This closes the back of a robot's camera head and takes the force that nods it. Measure from the head's pivot axis, at the middle of its width.

The shell's rear opening is 128.4 x 30.4 mm with half-round ends. The camera's back is at 21.5 mm and the shell's rear edge at 26 mm. The shell has M3 pilots 59 mm either side. The camera's lead, 3.5 mm thick, comes out 24 mm to the right and 9 mm below the axis.

A link on the left drives the head through a pin 32.5 mm back and 9 mm up. Its bearing's inner ring, Ø4.6, sits 25.6 mm left of centre, and the link needs 0.4 mm of clearance. Its lower eye, Ø12, swings close behind the head. Nose up by 27°, the head must stop on a fixed post: top 17 mm below the axis, 29 to 38 mm back, 8 to 18 mm left.

The link's force is up to 41 N in use and up to 123 N if the torque limit fails. Near the nose-up stop, up to 110 N of the latter pulls straight back. 50 a year.

The space between camera and rear edge gives a plate of 4.5 mm, with 0.2 mm of play in the shell's rim. Two countersunk M3 screws hold it.

The lug for the link is 16.6 mm wide and 12 mm high at its root, and narrows to a rounded end at the pin. A pip of Ø5.6 x 1 mm keeps the link off it. Below the lug, on the inner part of its width, a beak reaches 37.5 mm from the axis. Its underside is cut at 27°, so it lies flat on the post at the end of travel. A scoop 3 mm deep makes room for the link's lower eye, and a notch 6 mm wide, open at the plate's lower edge, lets the camera's lead out to the rear.

It is printed solid in PETG on its flat inside, lug up. That puts the lug's root across the layers. At 123 N straight back, 10.8 mm off the root's middle, I get 123/199 + 123 x 10.8/551 = 3 N/mm² there, against about 17 that the layers bear; the sharp corners raise it locally. The plate is the weak spot. Beside the lug the scoop leaves 17 mm of its height at 4.5 mm and 13 mm at 1.5 mm, a section modulus of 66 mm³. At 110 N straight back, with the plate's ends taken as free, the left screw holds 80 N at 34.4 mm from there. That makes 2760 N mm and 42 N/mm², against about 45 that PETG bears along the layers, and a third of it in use. It therefore depends on the torque limit, and should be tested.

The part in CadQuery (millimetres):

```python
"""Head back."""

import math

import cadquery as cq

PIVOT_Z = 65
PITCH_TRAVEL = 25
PITCH_STOP = PITCH_TRAVEL + 2  # where the head meets its stops
SLIP = 0.2
M3_PILOT = 2.5
M3_CLEAR = 3.4
M3_SINK = 6.8
LINK_SCREW = 10
OVER_DISCS = 37.25
HORN_FACE = OVER_DISCS / 2
SEAT_TOP = 48
HEAD_W = 132
HEAD_H = 34
HEAD_FACE = 6
HEAD_BACK = 26
FACE_T = 2.5
HEAD_RIM = 1.8
CAMERA_DEPTH = 25
CAMERA_LEAD = (-24, -9)
BACK_SCREW_X = 59
LUG_Y = 32.5
LUG_Z = 9
LEVER_W = 8.5
LEVER_T = 6
LINK_T = 3.6
PIP_D = 5.6
SWING_ROOM = 0.4
LEVER_X = HORN_FACE + LEVER_T
LINK_X = LEVER_X + SWING_ROOM
BEAK_FROM = 8
BEAK_R = 37.5
SCOOP_W, SCOOP_DEPTH, SCOOP_TOP = 12, 3, -2  # room for the link's lower eye in the head's back
BEARING_W = 3
BEARING_X = LINK_X + LINK_T - BEARING_W  # the link's shoulder lies between lug and bearing, so it can't walk off
SIDES = (-1, 1)

CAMERA_FRONT = FACE_T - HEAD_FACE
CAMERA_BACK = CAMERA_FRONT + CAMERA_DEPTH

x, z = CAMERA_LEAD
lane, top = HORN_FACE - SWING_ROOM, HEAD_H / 2 - HEAD_RIM - SLIP

plate = (
    cq.Workplane("XZ", origin=(0, CAMERA_BACK, 0))
    .slot2D(HEAD_W - 2 * (HEAD_RIM + SLIP), 2 * top)
    .extrude(CAMERA_BACK - HEAD_BACK)
)

# lug for the link
lug = (
    cq.Workplane("YZ", origin=(BEAK_FROM, 0, 0))
    .moveTo(HEAD_BACK, 2 * LUG_Z - top)
    .lineTo(LUG_Y, LUG_Z - LEVER_W / 2)
    .threePointArc((LUG_Y + LEVER_W / 2, LUG_Z), (LUG_Y, LUG_Z + LEVER_W / 2))
    .lineTo(HEAD_BACK, top)
    .close()
    .extrude(LEVER_X - BEAK_FROM)
)

# the beak lies flat on the fixed post when the head is at its upper stop
stop = math.radians(PITCH_STOP)
beak_root = HEAD_BACK * math.tan(stop) + (SEAT_TOP - PIVOT_Z) / math.cos(stop)
low = stop + math.asin((SEAT_TOP - PIVOT_Z) / BEAK_R)
high = math.asin(LUG_Z / BEAK_R)
tip_low, tip_mid, tip_high = [
    (BEAK_R * math.cos(a), BEAK_R * math.sin(a)) for a in (low, (low + high) / 2, high)
]
beak = (
    cq.Workplane("YZ", origin=(BEAK_FROM, 0, 0))
    .moveTo(HEAD_BACK, beak_root)
    .lineTo(*tip_low)
    .threePointArc(tip_mid, tip_high)
    .lineTo(HEAD_BACK, LUG_Z)
    .close()
    .extrude(lane - BEAK_FROM)
)

pip = (
    cq.Workplane("YZ", origin=(LEVER_X, LUG_Y, LUG_Z))
    .circle(PIP_D / 2)
    .extrude(BEARING_X - LEVER_X)
)

scoop = cq.Workplane(origin=(lane, HEAD_BACK - SCOOP_DEPTH, -top)).box(
    SCOOP_W, SCOOP_DEPTH, SCOOP_TOP + top, centered=False
)

# notch for the camera's lead
notch = (
    cq.Workplane("XZ")
    .center(x, -HEAD_H / 2)
    .slot2D(2 * (HEAD_H / 2 + z) + 8, 6, 90)
    .extrude(-HEAD_BACK)
)

result = (
    plate.union(lug)
    .union(beak)
    .union(pip)
    .copyWorkplane(cq.Workplane("YZ", origin=(BEARING_X + BEARING_W, 0, 0)))
    .pushPoints([(LUG_Y, LUG_Z)])
    .hole(M3_PILOT, LINK_SCREW + 1.5)
    .cut(scoop)
    .copyWorkplane(cq.Workplane("ZX", origin=(0, HEAD_BACK, 0)))
    .pushPoints([(0, s * BACK_SCREW_X) for s in SIDES])
    .cskHole(M3_CLEAR, M3_SINK, 90)
    .cut(notch)
)
```
